Two links, 6.4 mm apart, swing on a 4.97 mm pin inside a vacuum gate valve, and this part holds that pin 14 mm off a 0.5 mm shim on the flat bonnet plate. Measured from the pin's axis and the links' mid-plane, the plate has M4 threads 2 mm above and 12 mm to each side, and a 34 mm opening centred 15 mm below, through which a 16 mm fork slides; there is room for 16 mm to each side and 6.3 mm above, or 17.2 mm and 7.5 mm within 6.5 mm of the plate. Locked, the links press toward the plate with 1.3 kN and upward with 0.5 kN, and a hard twist of the handle can pull the pin off the plate with up to 3.8 kN, all without grease, at 1e-8 mbar and through 150 °C bakes, in 400 valves a year.

The pull of 3.8 kN is harder on this part than the thrust. I mill a tongue and its base from one piece of aged 17-4PH.

The tongue is 6 mm thick, which leaves the links 0.2 mm each side, and 11 mm wide. Beside the 5 mm hole it sees 3,800 / ((11 − 5) × 6) = 106 MPa. The base is 32 x 12 x 5 mm, with 4.3 mm holes for two M4 screws. The pull acts 2 mm below the screws and tips the base about its top edge, 4.5 mm above them, so each screw holds 1,900 × 6.5 / 4.5 = 2,740 N. A vented M4 screw of A2-70 has 8 mm² left and yields at 450 × 8 = 3,600 N. The screws stand 9 mm out from the tongue's face, so the base bends at up to 2,740 × 9 / (12 × 5² / 6) = 493 MPa, about half of what aged 17-4PH bears before it yields. Annealed 304 would yield there.

The base reaches 6.5 mm above the pin's axis. The locked thrust slants and meets the shim 14 × 0.5 / 1.3 = 5.4 mm above it, still within the base, so the boss isn't tipped. Below, the base stops at 5.5 mm and clears the fork by 15 − 8 − 5.5 = 1.5 mm.

The model, in build123d:

```python
"""Anchor boss. The thrust of the locked links passes through its base into the bonnet plate.

x points up from the pin's axis, y across from the links' mid-plane, z off the plate from the shim's face.
"""

from math import cos, hypot, radians, sin, sqrt
from build123d import *

SEAT_PROUD = 0.5
CASE_T = 38
WALL = 3
INNER_T = CASE_T - 2 * WALL
END_X, BODY_X = -39.5, 138.5  # inside of the end wall, back of the body flange
BODY_T = 9.5
JOINT_X = BODY_X + BODY_T
PIN_HOLE = 5
THICK = 6
EYE_R = 5.5
UPPER_L = 72
LOWER_L = 45
OVER_CENTRE = 3
ANCHOR_Z, BASE_L, BASE_W, BASE_T, BASE_R, SHIM_T = 41.5, 32, 12, 5, 3, 0.5
BASE_HOLES = [(2, -12), (2, 12)]
BASE_CLEAR = 4.3
GATE_T = 4.4
LIFT = 2.2
LUG_H = 5
TOGGLE_L = 10.5
FRONT_L = 24.5
PUSH_X = 16
WHEEL_D = 31.4


def leg(long, side):
    return sqrt(long**2 - side**2)


def polar(start, length, angle):
    return start[0] + length * cos(radians(angle)), start[1] + length * sin(radians(angle))


AXLE_Y = (INNER_T - WHEEL_D) / 2
GATE_Y = -INNER_T / 2 + SEAT_PROUD + LIFT
PIVOT_Y = GATE_Y + GATE_T + LUG_H
RISE = AXLE_Y - PIVOT_Y
REAR_SHUT_X = END_X + WHEEL_D / 2 + leg(FRONT_L, RISE + LIFT) + leg(TOGGLE_L, RISE + LIFT)
LOCKED_L = hypot(*polar((UPPER_L, 0), LOWER_L, OVER_CENTRE))
ANCHOR = (REAR_SHUT_X + PUSH_X + leg(LOCKED_L, ANCHOR_Z), ANCHOR_Z)
ANCHOR_REACH = JOINT_X - SHIM_T - ANCHOR[0]
CUT = Mode.SUBTRACT
ON_BASE = (Align.CENTER, Align.CENTER, Align.MIN)


def cross_hole(d, x=0, z=0, turn=0):
    """A hole right through, along y or turned from it about z."""
    with Locations(Location((x, 0, z), (90, turn, 0))):
        Hole(d / 2)


def anchor_base():
    with BuildSketch() as base:
        with Locations((-EYE_R, 0)):
            RectangleRounded(BASE_W, BASE_L, BASE_R, align=(Align.MIN, Align.CENTER))
        with Locations(*BASE_HOLES):
            Circle(BASE_CLEAR / 2, mode=CUT)
    return base.sketch


with BuildPart() as boss:
    extrude(anchor_base(), BASE_T)
    Box(2 * EYE_R, THICK, ANCHOR_REACH + EYE_R, align=ON_BASE)
    cross_hole(PIN_HOLE, z=ANCHOR_REACH)

result = boss.part
```
